This part carries 160 A from a cable lug to a pair of swinging copper bars in a load-break switch. Take the bars' pivot as datum, with y toward the cable. The bars are 7.6 mm wide with round tips at 32.5 mm radius, lie 3.6 mm apart, and are squeezed by about 43 N; they must be spread a few tenths to grip. They swing from 18 degrees on the -x side (open) to 18 degrees on the +x side (closed), and the open gap must be at least 8 mm. The lug's M8 screw stands at y = 56.5 and is tightened to 15 N m. An insulating seat has a pilot hole for a 2.9 mm tapping screw at (7.5, 38). The way through the chamber wall, y = 42 to 51, spans x = -1.1 to 12.3; from y = 46.4 it opens into a pocket 20.3 mm wide about x = 0. The chamber ends at x = 14.4. Arcs strike the part on opening. Yearly need: 120,000.

Pad and blade are one piece of 4 mm copper, so there is no joint to heat up. At this volume it is pierced and blanked from strip, then silver plated.

The pad is 20 mm wide and keyed by its pocket, which takes the screw's torque. The neck is 13.2 x 4 mm, 53 mm², or 3 A/mm². The tightest section is beside the fixing hole: about 38 mm², 4.2 A/mm² over a few millimetres.

The blade's leading edge slants by 21 degrees, nearly parallel to the open bars, so the gap is an even 8.5 mm rather than pinched at one end. Its outer half stays square and serves as the arc runner.

The inner half is ground on both faces. A nose 0.8 mm wide, 1.6 mm thick at its edge, centres the bars, then a ramp of 1 in 8 starts at 3.2 mm thick and spreads them from 3.6 to 4 mm.

The model, in build123d:

```python
"""Fixed contact. Terminal pad and blade in one, about the bars' pivot."""

from build123d import *

CUT = Mode.SUBTRACT
CHAMBER_Y = 42
BAY_Y = 46
TERMINAL_Y = 56.5
PAD_T = 4
PAD_W = 20
PAD_END = 65
NECK, NECK_Y, BLADE_X, CONTACT_SCREW = (-1, 12.2), 49, 14.2, (7.5, 38)
BLADE_EDGE = [Vector(NECK[0], CHAMBER_Y - 1), Vector(5.6, 24)]  # its outer half is the arc runner
BLADE_WAY = (BLADE_EDGE[1] - BLADE_EDGE[0]).normalized()
BEVEL_EDGE = [BLADE_EDGE[1] - BLADE_WAY * 10.5, BLADE_EDGE[1] + BLADE_WAY * 4]
BEVELS = [(1.2, 1.2), (4, 0.5)]  # wide, high: a nose that centres the bars and a ramp that spreads them
CONTACT_OUTLINE = [(BLADE_EDGE[1].X, BLADE_EDGE[1].Y, 0), (BLADE_X, BLADE_EDGE[1].Y, 2), (BLADE_X, CHAMBER_Y - 2.8, 2), (NECK[1], CHAMBER_Y - 0.8, 2), (NECK[1], NECK_Y, 2),
                   (PAD_W / 2, NECK_Y + 2.2, 2), (PAD_W / 2, PAD_END - 2, 0), (PAD_W / 2 - 2, PAD_END, 0), (2 - PAD_W / 2, PAD_END, 0), (-PAD_W / 2, PAD_END - 2, 0),
                   (-PAD_W / 2, BAY_Y + 1.5, 1.5), (NECK[0], BAY_Y + 1.5, 2), (BLADE_EDGE[0].X, BLADE_EDGE[0].Y, 0)]


def outline(corners):
    """The face inside corners (x, y, radius)."""
    with BuildSketch(mode=Mode.PRIVATE) as face:
        Polygon(*[c[:2] for c in corners], align=None)
        for x, y, radius in corners:
            if radius:
                fillet(face.vertices().sort_by_distance((x, y, 0))[0], radius)
    return face.sketch


def circles(places, d, mode=Mode.ADD):
    with Locations(*places):
        Circle(d / 2, mode=mode)


def stamping(corners, thickness, holes=(), slots=(), windows=()):
    """A flat blank with round holes (x, y, d), slots (from, to, width) and windows (corners)."""
    with BuildPart() as blank:
        with BuildSketch():
            add(outline(corners))
            for x, y, d in holes:
                circles([(x, y)], d, CUT)
            for a, b, width in slots:
                SlotCenterPoint((Vector(a) + Vector(b)) / 2, b, width, mode=CUT)
            for window in windows:
                add(outline(window), mode=CUT)
        extrude(amount=thickness)
    return blank.part


CONTACT = (CONTACT_OUTLINE, PAD_T, [(0, TERMINAL_Y, 8.4), (*CONTACT_SCREW, 3.2)])

with BuildPart() as contact:
    add(stamping(*CONTACT))
    with BuildSketch(Plane(BEVEL_EDGE[0], x_dir=BLADE_WAY.rotate(Axis.Z, 90), z_dir=BLADE_WAY)):
        for wide, high in BEVELS:
            for z, s in ((0, 1), (PAD_T, -1)):
                Polygon(*[(0, z), (wide, z), (0, z + s * high)][::s], align=None)
    extrude(amount=(BEVEL_EDGE[1] - BEVEL_EDGE[0]).length, mode=CUT)

result = contact.part
```
